We need the two cross members that hang a tow vehicle's frame on its steered drive unit. One design serves front and rear, turned half round; 60 a year.

Datum: the steering axis, at the height of the member's top face. The frame's side walls stand at x = ±374. A 12 mm steering plate lies on the top face, its edge 230 from the axis. Its M10 screws come from above at x = ±110, 202 from the axis, and nobody can hold a nut below. A gear guard under the plate reaches 170 from the axis. A motor sweeps past underneath, so stay within 65 below the top face.

The rear member also carries a cable post, on two M5 screws at x = -290 and -315, 196 from the axis.

Worst load is 2,000 N upward, shared by the two M10 screws. Dry hall, painted with the frame.

A straight member with one flat seat and one stiff web is a rolled angle, so I saw 50 x 50 x 5 S235 to 748 mm and weld it between the side walls. Nothing needs folding.

The flat leg points toward the steering axis. It ends 180 from it, 10 clear of the gear guard. The other leg hangs 50 down at the plate's edge, inside the 65 allowed.

Each screw pulls with 1,000 N, 264 from the wall. The moment is 264 N m, and the section through a screw hole has about 3,000 mm³, so the stress is near 90 MPa even if the welds are taken as hinges.

The two 12.5 holes take the collars of M10 weld nuts, so the screws need no second hand. They lie 28 from the heel. The post's two M5 holes are tapped straight into the 5 mm leg. Both members get them, which keeps one part for both places.

The part in build123d (millimetres):

```python
"""Cross angle, drawn upside down: its top face is z = 0 and z points down.

y runs from the heel toward the steering axis, which lies at y = 230. x is the brief's x for the rear member.
"""

from build123d import *

WELD_HOLE = {5: 7, 6: 8, 8: 10.5, 10: 12.5, 12: 14.8}  # takes the collar of a DIN 929 weld nut


def pm(size):
    return (size, -size)


HALF = 378  # from the middle to the outside of the frame's side walls
TUB_T = 4
INSIDE = HALF - TUB_T
ANGLE, ANGLE_T, ANGLE_BACK = 50, 5, 230  # cross angles, from the steering axis
PLATE_HOLES = [(x, y) for x in pm(110) for y in pm(202)]
POST_Y = (-27, 9)
POST_HOLES, ARCH_FOOT = [(x, sum(POST_Y) / 2) for x in (-60, -85)], (-230, 205)


def pierce(seats, d, reach=10):
    """Through the sheet that lies within reach of the seat, on either side."""
    with Locations(*seats):
        Cylinder(d / 2, 2 * reach, mode=Mode.SUBTRACT)


def spots(points, z=0):
    return [Pos(x, y, z) for x, y in points]


def angle_bar(leg, t, length):
    with BuildSketch(Plane.YZ) as section:
        Polygon((0, 0), (leg, 0), (leg, t), (t, t), (t, leg), (0, leg), align=None)
    extrude(section.sketch, amount=length / 2, both=True)


ANGLE_POST_HOLES = [(ARCH_FOOT[0] + x, ANGLE_BACK - ARCH_FOOT[1] - y) for x, y in POST_HOLES]

with BuildPart() as angle:
    angle_bar(ANGLE, ANGLE_T, 2 * INSIDE)
    pierce([Pos(x, ANGLE_BACK - y) for x, y in PLATE_HOLES if y > 0], WELD_HOLE[10])
    pierce(spots(ANGLE_POST_HOLES), 5)

result = angle.part
```
